Between the flat metal floor of an outdoor drone dock and the moulded body above it, water and dust must stay out. The body's walls stop 2 mm above the floor. At the foot the outer wall is 5.3 mm thick, with 4.1 mm of that over the floor, and the air shafts' walls are 1.8 mm thick. Measured from the floor's centre, the floor's edge runs at x ±269.5 and y ±276.5 with 25 mm corner bevels. On each side an air shaft steps the line inward: its walls are centred on x ±246 and y ±120. Four screws hold the body down, and it grows and shrinks by about 0.6 mm at each end with the weather. 5,000 a year are needed for −20 to +45 °C.

A moulded wall over half a metre long is never quite flat, so the seal must be soft and must tolerate a varying gap. It is EPDM foam, 3 mm thick, pressed to 2 mm. If the gap varies by 0.5 mm either way, the foam is still squeezed by 17 to 50%.

The band is 6 mm wide. Along the air shafts it is centred under the 1.8 mm walls, with 2.1 mm to spare on each side for thermal movement and placing.

The ring is about 2.2 m long. At 10 kPa over some 4 mm of contact, and 1.8 mm on the 0.55 m along the air shafts, it pushes back with roughly 80 N, or 20 N for each screw.

It is cut on a steel-rule die as one closed ring, so there is no joint to leak. The corners are rounded, which keeps the narrow band from tearing when it is lifted off the die.

CAD program (FreeCAD, mm):

```python
"""Floor seal."""

import math

import FreeCAD as App
import Part
from FreeCAD import Vector

BODY_Y = 276.5
PLINTH_X = 269.5
PLINTH_CORNER = 25
FLOOR_SEAL_W = 6
FLOOR_SEAL_T = 3
SILL_L = 240
SHAFT_X = 246


def both_sides(half):
    return half + [(-u, *rest) for u, *rest in reversed(half) if u]


def outline(points):
    """A polygon; a third number at a point rounds that corner."""
    corners = []
    for i, (u, v, r) in enumerate(points):
        before, after = points[i - 1], points[(i + 1) % len(points)]
        p = Vector(u, v, 0)
        a = (Vector(before[0], before[1], 0) - p).normalize()
        b = (Vector(after[0], after[1], 0) - p).normalize()
        half_angle = a.getAngle(b) / 2
        setback = r / math.tan(half_angle)
        middle = p + (a + b).normalize() * (r / math.sin(half_angle) - r)
        corners.append((p + a * setback, middle, p + b * setback))

    edges = []
    for i, (start, middle, end) in enumerate(corners):
        edges.append(Part.LineSegment(corners[i - 1][2], start).toShape())
        edges.append(Part.Arc(start, middle, end).toShape())
    return Part.Face(Part.Wire(edges))


def floor_outline():
    shaft, end, r = SHAFT_X + FLOOR_SEAL_W / 2, (SILL_L - FLOOR_SEAL_W) / 2, FLOOR_SEAL_W + 0.5
    half = [(PLINTH_X - PLINTH_CORNER, -BODY_Y, r), (PLINTH_X, PLINTH_CORNER - BODY_Y, r), (PLINTH_X, -end, r), (shaft, -end, 1.5)]
    return both_sides(half + [(u, -v, r) for u, v, r in reversed(half)])


outer = outline(floor_outline())
inner = outer.makeOffset2D(-FLOOR_SEAL_W)
height = Vector(0, 0, FLOOR_SEAL_T)

result = outer.extrude(height).cut(inner.extrude(height))
Part.show(result)
```
